One accessory of an 84 mm toy astronaut is a pretend tablet computer, 60,000 a year, which a child puts into the figure's hand and takes out again. The hand is a sprung C, 6 mm across and 4 mm wide, that clips sideways onto a round 3.6 mm handle and holds it by friction; its mouth faces away from the wrist. An arm guard covers the back of the hand. With the wrist straight, the guard's inner face is 3.7 mm outward from the handle's axis, and its end lies 3.4 mm beyond that axis, away from the wrist. The screen should be readable as a screen from both sides, and the tablet must not foul the hand when it is turned.

The hand does the gripping, so the tablet can be one rigid ABS piece. Its handle is a 3.6 mm bar, 7.8 mm long with chamfered ends. A single short post at one end joins it to the screen, and the other end stays free. The post starts 2.3 mm from the hand's middle, which leaves 0.3 mm beside the 4 mm clip.

The screen's frame begins 4.2 mm from the handle's axis, 1.2 mm outside the hand's 3 mm radius, so the tablet clears the hand as it turns in the grip. With the wrist straight, it turns inward by about 130° from in line with the forearm, until its screen meets the wrist. Outward it turns only about 28°, because there the screen meets the end of the arm guard.

The frame is 13 by 16.8 mm and 3.4 mm thick. Each face is sunk 0.8 mm inside a narrow rim, so it reads as a screen from either side, and the web between is 1.8 mm. The piece is the same on both sides of its middle plane, where a two-plate injection mould parts it.

The loose tablet is about 23 by 14 by 4 mm over all. It fits wholly in the small-parts cylinder, 31.7 mm wide, and a small child can choke on it. At the figure's scale it can't be made big enough to avoid this, so the toy must be sold only for children of three and over, with the small-parts warning on the pack.

CAD program (CadQuery, mm):

```python
"""Tablet. About its grip, which lies along y."""

import cadquery as cq

DRAFT = 0.7
PLUG_D = 3.6

# A pin with a lead-in chamfer at both ends
pin = (
    cq.Workplane("XZ", origin=(0, 2.8, 0))
    .circle(PLUG_D / 2)
    .extrude(2.8 + 5)
    .edges("%CIRCLE")
    .chamfer(0.3)
)

neck = (
    cq.Workplane("YZ", origin=(0, -3.25, -2.5))
    .rect(1.9, 5)
    .extrude(1.4, both=True, taper=DRAFT)
)

frame_w, frame_h = 13, 16.8
frame_plane = cq.Workplane("YZ", origin=(0, 2.1, -12.6))
frame = frame_plane.placeSketch(
    cq.Sketch().rect(frame_w, frame_h).vertices().fillet(0.8)
).extrude(1.7, both=True, taper=DRAFT)

floor = cq.Sketch().rect(frame_w - 2 * 1.4, frame_h - 2 * 1.4).vertices().fillet(0.1)
mouth = cq.Sketch().rect(frame_w - 2 * 1.1, frame_h - 2 * 1.1).vertices().fillet(0.1)
pocket = (
    frame_plane.workplane(offset=0.9)
    .placeSketch(floor, mouth.moved(cq.Location(cq.Vector(0, 0, 0.9))))
    .loft(ruled=True, combine=False)
)

result = pin.union(neck).union(frame).cut(pocket).cut(pocket.mirror("YZ"))
```
